This is the shaft of a 100 W servo motor, 0.95 N m peak and 5,000 rpm. Lengths run from the mounting face, positive to the rear. A clamping hub grips a plain 8 h6 end whose tip is at -25 mm. A lip seal for a 10 mm track lies from -1.8 to 2.2. The front bearing, 10 mm bore, lies from 4.9 to 10.9, and the rear one, 6 mm bore, from 59.65 to 65.65; their inner rings are 13.8 and 10.2 mm outside. The rotor core, 11 mm bore, with its end rings fills 17.4 to 49.4. Behind the rear bearing an encoder hub with a 6 mm bore, 4.5 mm deep, is drawn against the inner ring by a central M3 screw. The tip bears 88 N across and 59 N along. Between core and rear bearing the housing leaves 14 mm. Make 100,000 a year.

Every part slides on from one end or the other, so the diameters fall both ways from a 13.5 mm collar. The collar stops the front bearing on one side and the rotor on the other, and stays inside the bearing's 13.8 mm inner ring. At the rear an 8.5 mm step does the same for the small bearing.

The highest bending stress is where 8 mm meets 10 mm, at -4: 88 × 21 / 50.3 = 37 MPa. C45 carries that easily, and hardens under the seal's lip. At 100,000 a year a cold-formed blank saves most of the turning. The seats for hub, bearings and encoder are then ground.

The core's seat is knurled to 11.1 mm over its crests, a 0.1 mm press that bites to hold the torque. Undercuts 1 mm wide let the bearings and the core seat square on their shoulders. The tail ends 4 mm past the rear bearing, short of the hub's 4.5 mm bore, so the M3 screw clamps the ring and not the shaft's end.

The model, in build123d:

```python
"""Shaft."""

import math
from build123d import *

UP = (Align.CENTER, Align.CENTER, Align.MIN)


def lean(length, draft):
    return length * math.tan(math.radians(draft))


PILOT_H = 2.5
SHAFT_D, SHAFT_OUT = 8, 25
FRONT_L = 12.5
BODY_L = 43.8
REAR_L = 7.8
Z_BODY = FRONT_L
Z_REAR = Z_BODY + BODY_L
Z_COVER = Z_REAR + REAR_L
LEAD_IN = 0.3
FRONT_BEARING = (10, 22, 6, 13.8)  # 6900
REAR_BEARING = (6, 19, 6, 10.2)  # 626; it takes the thrust and the preload
SEAL = (10, 20, 4)
WAVE_ROOM = 1.5
SEAL_SUNK = 0.7
WEB_T = 1.2
Z_SEAL = SEAL_SUNK - PILOT_H
Z_WASHER = Z_SEAL + SEAL[2] + WEB_T
Z_FRONT_BEARING = Z_WASHER + WAVE_ROOM
SHEET = 0.5
LAYERS = 60
STACK_L = SHEET * LAYERS
Z_STACK = 18.4
CORE_BORE = 11
CORE_PRESS = 0.1
END_RING_T = 1
FLOOR_H = 1.4
BEARING_PROUD = 0.15
Z_FLOOR = Z_COVER + FLOOR_H
Z_RETAINER = Z_FLOOR + BEARING_PROUD
Z_REAR_BEARING = Z_RETAINER - REAR_BEARING[2]
SHOULDER_OUT, SHAFT_CHAMFER = 4, 0.5
COLLAR_D, TAIL_D, TAIL_STEP_D, TAIL_STEP_L = 13.5, 10, 8.5, 2
UNDERCUT_W, UNDERCUT_DEEP, CENTRE_D, STUB_L, HUB_PLAY, HUB_THREAD_L, HUB_DRILL_L, HUB_SINK_D = 1, 0.2, 2, 4, 0.02, 6.5, 8.5, 3.4
Z_SHAFT_END = Z_RETAINER + STUB_L


def half_section(*points):
    """A closed outline of (diameter, z) points, to be revolved about Z."""
    with BuildSketch(Plane.XZ) as section:
        with BuildLine():
            Polyline(*[(d / 2, z) for d, z in points], close=True)
        make_face()
    return section.sketch


def drilled(d, depth, thread_d, thread_l):
    """The room of a blind tapped hole, from z = 0 down."""
    with BuildPart() as hole:
        revolve(half_section((0, 0), (thread_d, 0), (thread_d, -thread_l), (d, -thread_l), (d, -depth), (0, -depth - lean(d / 2, 20))), Axis.Z)
    return hole.part


def make_ring(bore, outside, width):
    with BuildPart() as ring:
        Cylinder(outside / 2, width, align=UP)
        Cylinder(bore / 2, width, align=UP, mode=Mode.SUBTRACT)
    return ring.part


Z_COLLAR = (Z_FRONT_BEARING + FRONT_BEARING[2], Z_STACK - END_RING_T)
CORE_SEAT_D, Z_CORE_END = CORE_BORE + CORE_PRESS, Z_STACK + STACK_L + END_RING_T
FRONT_STEPS = [(COLLAR_D, Z_COLLAR[0], LEAD_IN), (FRONT_BEARING[0], -SHOULDER_OUT, SHAFT_CHAMFER), (SHAFT_D, -SHAFT_OUT, SHAFT_CHAMFER)]
REAR_STEPS = [(COLLAR_D, Z_COLLAR[1], LEAD_IN), (CORE_SEAT_D, Z_CORE_END, LEAD_IN), (TAIL_D, Z_REAR_BEARING - TAIL_STEP_L, LEAD_IN), (TAIL_STEP_D, Z_REAR_BEARING, LEAD_IN / 2),
              (REAR_BEARING[0], Z_RETAINER, 0), (REAR_BEARING[0] - HUB_PLAY, Z_SHAFT_END, LEAD_IN)]
UNDERCUTS = [(FRONT_BEARING[0], Z_COLLAR[0] - UNDERCUT_W), (CORE_SEAT_D, Z_COLLAR[1]), (REAR_BEARING[0], Z_REAR_BEARING)]


def step_points(steps, way):
    """The (diameter, z) corners of a row of steps that runs along +Z or -Z."""
    points = []
    for d, end, edge in steps:
        points += [(d, points[-1][1])] if points else []
        points += [(d, end - way * edge), (d - 2 * edge, end)] if edge else [(d, end)]
    return points


centre_deep, sink_deep = lean(CENTRE_D / 2, 60), lean(HUB_SINK_D / 2, 60)
with BuildPart() as shaft:
    revolve(half_section((0, centre_deep - SHAFT_OUT), (CENTRE_D, -SHAFT_OUT), *step_points(FRONT_STEPS, -1)[::-1],
                         *step_points(REAR_STEPS, 1), (HUB_SINK_D, Z_SHAFT_END), (0, Z_SHAFT_END - sink_deep)), Axis.Z)
    for d, z in UNDERCUTS:
        with Locations((0, 0, z)):
            add(make_ring(d - 2 * UNDERCUT_DEEP, COLLAR_D, UNDERCUT_W), mode=Mode.SUBTRACT)
    with Locations((0, 0, Z_SHAFT_END)):
        add(drilled(2.5, HUB_DRILL_L, 3, HUB_THREAD_L), mode=Mode.SUBTRACT)

result = shaft.part
```
